The platform of a scissor lift rests at one end on two rollers, and each needs a spindle that joins it to its link and turns with it. Take the link's middle as zero. Two flanged bushes of 30 mm bore, 16 mm long with their flanges of 42 mm, sit in the link, with their outer faces at 36 mm on either side. The roller's hub starts at 36.1 mm; it has a bore of 30 mm, 36 mm deep, with an M12 thread beyond the bore's floor. Its tread is centred at 81 mm and carries up to 4 kN. Bushes and bores may be out of line by 0.2 mm after welding. The roller must turn freely however hard it is fastened. Rain reaches it, and 80 are made a year.

A roller clamped against the bushes would bind, so the clamping force has to stay inside the spindle. An M12 bolt runs through its 13 mm bore and draws the roller onto its end, which seats on the floor of the roller's bore. The shank is 109.5 mm long under its head, and so leaves 1.4 mm between the head and the inner bush.

The shank measures 29.8 mm, 0.2 under the bushes, for what the welds pull out of line. From the middle of the outer bush to the tread the lever is 53 mm: 4 kN gives 212 N m, and 85 MPa in the drilled section. Steel C45 has ample strength for that.

The head is 42 mm across, as wide as the bush's flange, and 7 mm thick. The whole piece is turned from bar and drilled. Nickel plating protects the running surface from rain.

The model, in CadQuery:

```python
"""Top spindle. It lies along z, which points to the roller; z = 0 is the face under its head, 37.4 mm inward of the link's middle."""

import cadquery as cq

PLAY = 0.2  # comes off a pin's diameter: a welding jig holds two bores in line to that
LINK_W = 60
PIN_D = 30
BOSS_D = 42
BOSS_PROUD = 4
BUSH_FLANGE = 2
SIDE_PLAY = 0.1
PIN_HEAD = 7
HEAD_PLAY = 1.4  # under a spindle's head, so that its bolt never clamps the bushes
LIFT_ROLLER_BORE = 36
BORE_D = 13

BOSS_END = LINK_W / 2 + BOSS_PROUD
BOSS_FACE = BOSS_END + BUSH_FLANGE + SIDE_PLAY
PIN_R = PIN_D / 2 - PLAY / 2
HEAD_FACE = BOSS_END + BUSH_FLANGE + HEAD_PLAY
TOP_SPINDLE_L = HEAD_FACE + BOSS_FACE + LIFT_ROLLER_BORE

result = (
    cq.Workplane("XY", origin=(0, 0, -PIN_HEAD))
    .circle(BOSS_D / 2)
    .extrude(PIN_HEAD)
    .faces("<Z")
    .chamfer(1)
    .faces(">Z")
    .workplane()
    .circle(PIN_R)
    .extrude(TOP_SPINDLE_L)
    .faces(">Z")
    .chamfer(1.5)
    .faces(">Z")
    .workplane()
    .hole(BORE_D)
    .faces("<Z or >Z")
    .edges(cq.selectors.RadiusNthSelector(0))
    .chamfer(0.5)
)
```
